Each planet gear in a robot's hub reduction needs a fixed pin to carry it. Measure from the carrier face that looks at the gear.

1. The steel carrier is 5 mm thick, with a reamed hole of 7.98 mm. The pin must hold there without a nut.
2. A washer 1.6 mm thick lies on the carrier, then a 608 bearing (bore 8, inner ring 12.5 outside) from 1.6 to 8.6 mm.
3. The gear is plastic and pressed on the bearing's outer ring. It ends at 10 mm, where its bore is 19 mm. When warm it may loosen, and must not walk off.
4. The rotor turns 13.5 mm from the face. On the carrier's other side the hub turns 8 mm from the same face.
5. The gear loads the pin with up to 230 N across its axis.

Yearly need: 1,200.

One turned and ground piece does three jobs: axle, bearing stop and gear keeper.

The shank is ground to 8.006 mm. That is 0.026 tight in the carrier and 0.006 tight in the bearing, so neither needs a clip. It ends flush with the carrier's far face, 3 mm clear of the turning hub.

230 N act at the bearing's middle, 5.1 mm from the carrier. That gives 1.2 N m on 50 mm³, or 23 MPa, which is low for C45.

A collar 11 mm across presses only on the bearing's inner ring and passes through the gear's 19 mm bore. Beyond it the head widens to 21.6 mm. It stands 0.4 mm off the gear, so it does not rub in normal running but catches a gear that loosens. The head is 1.4 mm thick and leaves 1.7 mm to the rotor.

The model, in build123d:

```python
"""Planet pin."""

from functools import cache
from build123d import *

JOURNAL_PRESS = 0.006
BEARINGS = {"608": (8, 12.5, 22, 7), "6001": (12, 17.1, 28, 8), "6802": (15, 17.9, 24, 5), "6804": (20, 23.8, 32, 7), "6903": (17, 21.2, 30, 7)}  # bore, inner ring, outside, width
PIN_JOURNAL = (BEARINGS["608"][0] + JOURNAL_PRESS) / 2
PLANET_FACE = (15, 24)
PLANET_BEARING_Z = 16.4
PIN_PROFILE = [(0, 13.2), (10.5, 13.2), (10.8, 13.5), (10.8, PLANET_FACE[0] - 0.4), (5.5, PLANET_FACE[0] - 0.4), (5.5, PLANET_BEARING_Z),
               (PIN_JOURNAL, PLANET_BEARING_Z), (PIN_JOURNAL, 29.4), (3.6, 30), (0, 30)]
ADD = Mode.ADD


def outline(points, plane=Plane.XY):
    """A face through its corners (u, v); a third number rounds that corner."""
    with BuildSketch(plane) as sketch:
        Polygon(*[p[:2] for p in points], align=None)
        for p in points:
            if len(p) > 2:
                fillet(sketch.vertices().sort_by_distance((p[0], p[1], 0))[0], p[2])
    return sketch.sketch


def turned(profile, mode=ADD):
    revolve(outline(profile, Plane.XZ), Axis.Z, mode=mode)


@cache
def make_planet_pin():
    """Its wide head keeps the gear on its bearing when the acetal is warm. The carrier's face that looks at the gear lies at z = 25; gear and head lie below it."""
    with BuildPart() as part:
        turned(PIN_PROFILE)
    return part.part


result = make_planet_pin()
```
